This part carries a probe station's vacuum chuck on its lift quill, and lets it turn and lock. Heights are from the quill's shoulder; angles run anticlockwise from the right, seen from above.

- Quill: shoulder 14 mm across, ground spigot 8 mm across and 8.3 mm long.
- Turn 45° each way, stopped by a 2.5 x 10 mm cross pin in the spigot. It points to 210° at height 6 mm, ends 6.5 mm from the axis, and is screwed in from outside after the chuck is on.
- Lock: an M4 threaded handle at 305°, height 4 mm, presses a 3.2 x 3 mm pad on the spigot.
- Above, at 8.5 mm: a 32 mm insulating disc and the chuck, on three M3 screws from below at 30°, 150° and 270°, radius 11 mm.
- A non-turning arm passes 0.2 mm below the shoulder.
- Press: 10 N at radius 25 mm.
- 60 a year.

The chuck must turn 45° each way and lock by its own handle, so the hub is a disc turned from 6061-T6 aluminium, 32 mm across like the insulator above it. The reamed bore runs through the full 8.5 mm: a 10 N press at 25 mm gives 0.25 N m, or about 30 N near each end of the spigot.

The cross pin swings in a pocket milled from the top. Its two flanks stand at 90° and pass 1.25 mm from the axis, so the pin lies flat against them at each end of the turn. A 2.8 mm hole through the rim lets the pin in once the chuck is on.

The handle's M4 thread stops 6 mm from the axis. The 3.3 mm hole inside it guides the lock pad.

The chuck's screw heads are sunk 3 mm, flush with the underside, because the arm passes only 0.2 mm below.

CAD program (FreeCAD, mm):

```python
"""Chuck hub. The quill's shoulder, from which the brief measures heights, lies at z = 84.5."""

import FreeCAD as App
import Part
from FreeCAD import Vector
from math import cos, radians, sin

Z = Vector(0, 0, 1)


def polar(r, angle):
    return r * cos(radians(angle)), r * sin(radians(angle))


PITCH = {2: 0.4, 2.5: 0.45, 3: 0.5, 4: 0.7, 5: 0.8, 6: 1, 10: 1.5}  # ISO 261
CLEAR = {2: 2.4, 2.5: 2.9, 3: 3.4, 4: 4.5, 5: 5.5, 6: 6.6, 10: 11}  # ISO 273
COUNTERBORE = {2: 4.2, 2.5: 5, 3: 6, 4: 8, 5: 10, 6: 11, 10: 18}
SMALL_PIN_D = 2.5  # the cross pin, a headless screw with shank, ISO 2342
SPIGOT_D = 8
HUB_D, HUB_Z, INSULATOR_Z = 32, 84.5, 93
HUB_H = INSULATOR_Z - HUB_Z
CHUCK_TURN = 90
TURN_PIN_Z = 90.5
TURN_POCKET = (9.3, 16.5)
TURN_PIN_ACCESS = 2.8
TURN_PIN_TURN = 120  # from +y to the front left, where a screwdriver reaches it
TURN_PIN_WAY = Vector(*polar(1, 90 + TURN_PIN_TURN))
LOCK_PAD_L = 3
HANDLE_THREAD_END = SPIGOT_D / 2 + LOCK_PAD_L - 1  # from the hub's axis
HANDLE_Z = 88.5
HANDLE_ANGLE = -55
HANDLE_THREAD = (4, PITCH[4])
HANDLE_WAY = Vector(*polar(1, HANDLE_ANGLE))
CHUCK_SCREWS = [polar(11, 30 + 120 * k) for k in range(3)]
HUB_SUNK = 3


def drill(shape, places, along, d, depth):
    for at in places:
        shape = shape.cut(Part.makeCylinder(d / 2, depth, at, along))
    return shape


def counterbore(shape, places, along, d, depth, sunk):
    shape = drill(shape, places, along, CLEAR[d], depth)
    return drill(shape, places, along, COUNTERBORE[d], sunk)


apex, (side, middle) = -SMALL_PIN_D / 2 / sin(radians(CHUCK_TURN / 2)), TURN_POCKET
reach = [(u, apex + v) for u, v in (polar(side, 90 - CHUCK_TURN / 2), polar(middle, 90), polar(side, 90 + CHUCK_TURN / 2))]
floor = TURN_PIN_Z - TURN_PIN_ACCESS / 2 - 0.05
corners = [Vector(x, y, floor) for x, y in [(0, apex)] + reach]
fan = Part.Face(Part.makePolygon(corners + corners[:1])).extrude(Z * (INSULATOR_Z - floor))
fan = fan.makeFillet(1.1, [e for e in fan.Edges if e.BoundBox.ZLength > 1 and e.CenterOfMass.y > 0])
fan = fan.rotated(Vector(0, 0, 0), Z, TURN_PIN_TURN)

hub = Part.makeCylinder(HUB_D / 2, HUB_H, Z * HUB_Z)
hub = hub.makeChamfer(0.4, [e for e in hub.Edges if isinstance(e.Curve, Part.Circle)])
hub = drill(hub, [Z * HUB_Z], Z, SPIGOT_D, HUB_H)
hub = hub.cut(fan)  # the cross pin swings here
hub = drill(hub, [Z * TURN_PIN_Z], TURN_PIN_WAY, TURN_PIN_ACCESS, HUB_D)
hub = counterbore(hub, [Vector(x, y, HUB_Z) for x, y in CHUCK_SCREWS], Z, 3, HUB_H, HUB_SUNK)
hub = drill(hub, [Z * HANDLE_Z], HANDLE_WAY, HANDLE_THREAD[0] - HANDLE_THREAD[1], HUB_D)
hub = drill(hub, [HANDLE_WAY * HANDLE_THREAD_END + Z * HANDLE_Z], HANDLE_WAY, HANDLE_THREAD[0], HUB_D)

result = hub.removeSplitter()
Part.show(result)
```
